In a robot's wrist joint, a slow central tube ends in a ball bearing, and an encoder beside it reads the output's angle. One part supports both. Datum: joint axis, z = 0 at the underside of the encoder's reader board, positive to the rear.

- Standoffs: three at 22.8 mm radius, 120° apart. Their M2.5 studs pass through this part, which they clamp between z = −2 and the reader board.
- Bearing: 10 × 15 × 4, from z = −2.2 to 1.8. The encoder's ring rests on its inner race, so the bearing's height sets the reading gap.
- Reader board: 1.6 mm thick with an Ø18 centre hole, to be centred on the bearing. The same three studs pass through it, in 2.7 mm holes.
- A motor shaft with its encoder ring spins at 3,000 rpm up to z = −3.5.
- The standoffs' positions add up small errors; the tube must not be forced sideways.
- 3,000 a year.

Bearing and reader must share one centre, so I turn both fits on one piece of 6061: a seat inside a boss, and the reader on the outside of that boss.

The seat is 15.02 mm, a bonded fit. A lip below the outer ring sets the bearing's height, and with it the encoder's gap. The lip is only 0.5 mm thick, which keeps it 0.8 mm clear of the spinning motor shaft. The boss is 17.97 mm, close in the reader's 18 mm hole, and ends level with the top of the board.

A 2 mm disc, Ø51.6, reaches out to the standoffs. Its three holes are 3 mm for M2.5 studs. That play is deliberate: the bridge is left loose until the output has turned and it has centred itself on the tube, and only then are the standoffs tightened. Close holes would put the standoffs' errors into the bearing. So would the reader's: it sits on the boss, so its 2.7 mm holes would stop the bridge after about 0.1 mm, where the bridge's own allow 0.25 mm. I therefore ask the reader's designer to open them to 3 mm as well, before the joint is built; the bridge then has its full 0.25 mm.

The model, in build123d:

```python
"""Small encoder bridge. z runs from the joint's front end: the underside of the reader board, z = 0 in the brief, is at z = 78.1 here."""

from math import cos, dist, radians, sin
from build123d import *

EDGE = 0.3
PILOT_PLAY = 0.015  # off the radius of each spigot
BEARING_BOND = 0.02


class Small:
    """J4 to J6."""
    name = "Small"
    radius, length, port_z, port_x, trim_width = 40, 101, 52, 50, 8
    wall, skirt_r, port_ring, web, web_r, web_hole, web_dowel = 3, 37.5, 8, (37, 41), 32.5, 3.4, 4
    lugs, lug_angle, lug_r, peg_r = 4, 45, 34.8, 34.4
    bolts, bolt, bolt_length, bolt_r, bolt_z, dowel = 8, 3, 8, 33, 3.5, 3
    spigot_r, spigot, rim_r, rim, hub_r, hub_z, pilot_r = 28, 2, 36.5, 3.5, 19, 4.5, 7  # output flange
    hub_bolt, hub_bolt_length, hub_bolt_r, hub_bolt_z = 3, 20, 11, 1
    tube_r, tube_bore_r, tube_bearing, tube_seal = 5, 4, (10, 15, 4), (10, 14, 3)
    gear_r, spline_z, gear_end, teeth_z, ring_r, cup_r, boss_r, boss_end = 30, 15.5, 28, 23, 24, 21.2, 13.6, 21  # CSD-17 short cup set
    race_r, race_z, roller, ring_z = 21, 10.5, 3, 13.5  # output bearing
    gear_bolts, gear_bolt_length, gear_bolt_r, gear_bolt_grip = 8, 25, 27, 4.5
    screw, cam_screw_length, cam_screw_r, plate_screw_length, brake_screw_length = 2, 4, 10, 6, 8
    carrier_r, lobe_r, lobe_z, motor_z, carrier_end, gap_width, gap_angle = 29, 35.4, 26, 36, 56, 9, 16
    shaft_z, shaft_bore_r, rotor_seat_r, flat = 25.5, 5.9, 9, 0.5
    front_bearing, rear_bearing, shaft_seal = (25, 32, 4), (15, 24, 5), (25, 30, 3)
    clip, clip_groove, clip_back, clip_lug, clip_eye = 1, 14.3, 2.2, 2.2, 1.3  # AV 15 in a DIN 471 groove: its inverted lugs clear the rear bearing's outer ring
    stator_r, rotor_r, stack, winding, winding_r = 25, 16, 9, 3.5, 23.5
    plate_end, plate_screw_r, post_r, lead_r = 58.5, 27, 22.8, 22
    brake_r, brake_end, brake_screw_r, brake_recess, brake_torque = 19.5, 67.5, 16.8, 22.3, 0.3
    code_r, board_r, tie_angle = 14, 31, -18
    plugs = {"J1": ("XH5", 11.8, -10, 10), "J2": ("XH7", 25.3, 35), "J3": ("GH5", 17.4, 45), "J4": ("GH5", 22.5, -36.5), "J5": ("XH3", 24.5, 180),
             "J6": ("SH2", 26, 205), "J7": ("PH2", 26, 98), "J8": ("SH4", 26, 73), "J9": ("SH5", 26, 278)}  # housing, radius and angle
    rated, peak, motor_watts, brake_watts = 16, 28, 100, 4  # the motor gives 0.32 N m x 100 x 65%; the gear is rated 16 N m, and bears 37 at peaks


POSTS = 3
BRIDGE, BRIDGE_RIM, BRIDGE_BOSS, BRIDGE_LIP, BRIDGE_HOLE, CODE_NOSE = 2, 3, 1.5, 0.5, 3, 0.3
SPACER = 6
BOARD = 1.6
CODE_GAP = 0.5


def polar(r, angle):
    return r * cos(radians(angle)), r * sin(radians(angle))


def circle_of(r, count, first=0):
    return [polar(r, first + 360 * k / count) for k in range(count)]


def deck_z(j, level):
    """Underside of the motor encoder (0), the output encoder (1) and the drive board (2)."""
    return j.brake_end + 1 + level * (BOARD + SPACER) + BRIDGE * (level > 0)


def code_z(j, level):
    return deck_z(j, level) + BOARD + CODE_GAP


def tube_bearing_z(j):
    """The output encoder's ring stands on this bearing, which sets its reading gap."""
    return code_z(j, 1) - CODE_NOSE - j.tube_bearing[2]


def chamfered(points):
    """The corners of an outline; a third number breaks that corner by so much."""
    out = []
    for k, (r, z, *size) in enumerate(points):
        if not size:
            out.append((r, z))
            continue
        for other in (points[k - 1], points[(k + 1) % len(points)]):
            share = size[0] / dist((r, z), other[:2])
            out.append((r + (other[0] - r) * share, z + (other[1] - z) * share))
    return out


def half_section(points, rounds=(), plane=Plane.XZ):
    """A sketch of (radius, z) corners to revolve; rounds pairs a corner's number with its radius."""
    with BuildSketch(plane) as section:
        with BuildLine():
            Polyline(*chamfered(points), close=True)
        make_face()
        for corner, radius in rounds:
            fillet(section.vertices().sort_by_distance((*points[corner][:2], 0))[0], radius)
    return section.sketch


def bore(face, spots, d, depth):
    with Locations(face), Locations(*spots):
        Cylinder(d / 2, depth, align=(Align.CENTER, Align.CENTER, Align.MAX), mode=Mode.SUBTRACT)


def top(z):
    return Pos(0, 0, z)


def encoder_bridge_outline(j):
    seat, floor, deck = (j.tube_bearing[1] + BEARING_BOND) / 2, tube_bearing_z(j), deck_z(j, 1)
    boss, rim = j.tube_bearing[1] / 2 + BRIDGE_BOSS - PILOT_PLAY, j.post_r + BRIDGE_RIM
    return [(seat - 0.8, floor - BRIDGE_LIP), (boss, floor - BRIDGE_LIP), (boss, deck - BRIDGE), (rim, deck - BRIDGE), (rim, deck), (boss, deck),
            (boss, deck + BOARD, EDGE), (seat, deck + BOARD, EDGE), (seat, floor), (seat - 0.8, floor)]


j = Small

with BuildPart() as part:
    revolve(half_section(encoder_bridge_outline(j)))
    bore(top(deck_z(j, 1)), circle_of(j.post_r, POSTS), BRIDGE_HOLE, BRIDGE)

result = part.part
```
